Beside the parcel box, a sliding jaw carries half the box's weight into the drone's leg. Its housing is split on the leg's mid-plane; design one half. The other half will be its mirror image, except that its screw holes are blind 2.4 mm pilots, in which the tapping screws bite.

Distances are from the aircraft's centreline, heights from the ground. The leg is a 20 mm tube. Its axis slopes down from (102, 296) toward (193, 268), where it would meet a second straight that runs down, 5° outward; a bend of 44 mm radius rounds off this corner. The housing must grip it there.

The jaw's tongue is 30 mm wide and 4 mm thick, with its top at 245 mm height. Shut, it reaches from 134 to 169 mm; it slides 14 mm outward. A 4 mm upright on it, at 144 to 148 mm, rises to 266.5 mm and continues inward. The tongue carries 27 N near its tip and runs dry.

The box's side stands at 142 mm and comes up from below, perhaps a few millimetres off. A rotor sweeps from 244 mm outward. 800 a year.

The jaw slides without grease, so the housing is acetal, moulded, with walls of about 2 mm and a straight pull square to the split.

Two ribs guide the tongue with 0.1 to 0.3 mm of play. The lower one has its full height from 149 mm outward, behind the mouth. The box's wall loads the tongue at about 141 mm, so the tongue's tail at 169 mm lifts against the upper rib with 27 × 8 / 20 = 11 N. That rib starts at 163.5 mm, because the jaw's upright travels to 162 mm. The end wall leaves the tongue 0.3 mm on its side.

The leg's own shape is cut out of the housing, and two more ribs sit on the tube. The halves stop 0.2 mm short of the mid-plane on each side, so two long screws squeeze the bent tube instead of closing on each other. The bend then keeps the housing from sliding or turning.

The inner face stands 3 mm from the box. Its lower corner slants back by 9 mm and leads a misplaced box in.

CAD program (CadQuery, mm):

```python
"""Guide cover."""

import math
import cadquery as cq

SHORT_ROOT = 90
TAPPING_CLEAR = 3.2
PIN_DRAFT = 0.6
BLOCK_L = 34
LEG_D = 20
LEG_Z = 296
LEG_KINK, LEG_KNEE, LEG_SLOPE, LEG_SPLAY, LEG_BEND_R, LEG_GAP = 102, 193, 17, 5, 44, 11
SKID_Z = 55
KNEE_Z = LEG_Z - (LEG_KNEE - LEG_KINK) * math.tan(math.radians(LEG_SLOPE))
TRACK = LEG_KNEE + (KNEE_Z - SKID_Z) * math.tan(math.radians(LEG_SPLAY))
SPLIT = 0.2
SLOT_TOP = 245
JAW_T = 4
JAW_TOP = 266.5
GUIDE = [(145, 239), (154, 228.8), (209.6, 228.8), (205.6, 275.5), (145, 296.4)]  # its slanted corner leads the box in
GUIDE_HALF, GUIDE_WALL, GUIDE_SCREWS, GUIDE_ROOF = 17.5, 2.2, [(170, 254), (197.5, 268.9)], (163.5, 183.5)
GUIDE_SADDLES = [(157, 269, 291.3), (176, 258, 284.8)]  # ribs that sit on the leg: x, from y, to y


def tan(degrees):
    return math.tan(math.radians(degrees))


def peg(d, z0, z1, draft, at):
    """A round of diameter d at z0 that narrows by its draft toward z1."""
    length = z1 - z0
    return cq.Workplane(obj=cq.Solid.makeCone(d / 2, d / 2 - length * tan(draft), length, cq.Vector(*at, z0)))


def cored(d, z0, z1, at):
    """A hole from a tapered core pin that enters at z0; d is its size at half depth."""
    return peg(d + abs(z1 - z0) * tan(PIN_DRAFT), z0, z1, PIN_DRAFT, at)


def rounded(w, l, r, z, at):
    return cq.Sketch().rect(w, l).vertices().fillet(r).moved(cq.Location(cq.Vector(*at, z)))


def mound(w, l, r, z0, z1, draft, at):
    """A rounded rectangle at z0 that narrows by its draft toward z1."""
    less = abs(z1 - z0) * tan(draft)
    return (
        cq.Workplane("XY")
        .placeSketch(rounded(w, l, r, z0, at), rounded(w - 2 * less, l - 2 * less, max(r - less, 0.5), z1, at))
        .loft(ruled=True)
    )


LEG_START = SHORT_ROOT - BLOCK_L
LEG_CORNERS = [
    (LEG_START, LEG_Z),
    (LEG_KINK, LEG_Z),
    (LEG_KNEE, KNEE_Z),
    (TRACK - LEG_GAP * math.sin(math.radians(LEG_SPLAY)), SKID_Z + LEG_GAP * math.cos(math.radians(LEG_SPLAY))),
]


def leg_body(d):
    path = cq.Wire.makePolygon([cq.Vector(x, y, 0) for x, y in LEG_CORNERS]).fillet(LEG_BEND_R)
    return cq.Workplane("YZ", origin=(*LEG_CORNERS[0], 0)).circle(d / 2).sweep(path)


def guide_body(wall=0.0):
    """In the guide's own frame x and y are the aircraft's x and z, and z runs from the split outward."""
    face = cq.Face.makeFromWires(cq.Wire.makePolygon([cq.Vector(x, y, 0) for x, y in GUIDE], close=True))
    corner = sorted(face.Vertices(), key=lambda v: v.X)[-2]
    rim = face.fillet2D(6, [corner]).outerWire()
    rims = [
        (rim.offset2D(-less, "intersection")[0] if less else rim).moved(cq.Location(cq.Vector(0, 0, z)))
        for less, z in ((wall * 0.85, -wall / 2), (wall * 0.85 + 0.2, GUIDE_HALF - wall))
    ]
    return cq.Workplane(obj=cq.Solid.makeLoft(rims, True))


guide = guide_body().cut(guide_body(GUIDE_WALL))

# ribs along the mouth
guide = guide.union(mound(GUIDE_ROOF[1] - GUIDE_ROOF[0], 2, 0.7, GUIDE_HALF - 1, 0, 0.6, (sum(GUIDE_ROOF) / 2, SLOT_TOP + 1.1)))
bed = GUIDE[0][0] + 0.5, GUIDE_ROOF[1]
guide = guide.union(mound(bed[1] - bed[0], 2, 0.7, GUIDE_HALF - 1, 0, 0.6, (sum(bed) / 2, SLOT_TOP - JAW_T - 1.1)))
for x, low, high in GUIDE_SADDLES:
    guide = guide.union(mound(2, high - low, 0.7, GUIDE_HALF - 1, 0, 0.6, (x, (low + high) / 2)))
for at in GUIDE_SCREWS:
    guide = guide.union(peg(5.8, 0, GUIDE_HALF - 1, -PIN_DRAFT, at))

# notches for the jaw and the leg
mouth = (
    cq.Workplane("YZ", origin=(135, 0, 0))
    .polyline([
        (SLOT_TOP - JAW_T - 1.1, -2),
        (JAW_TOP + 1.3, -2),
        (JAW_TOP + 0.3, GUIDE_HALF - GUIDE_WALL),
        (SLOT_TOP - JAW_T - 0.1, GUIDE_HALF - GUIDE_WALL),
    ])
    .close()
    .extrude(14)
)
below = cq.Workplane("XY", origin=(100, 200, -5)).box(150, 120, SPLIT + 5, centered=False)
guide = guide.cut(mouth).cut(leg_body(LEG_D)).cut(below)

for at in GUIDE_SCREWS:
    guide = guide.cut(cored(TAPPING_CLEAR, 0, GUIDE_HALF, at))

result = guide
```
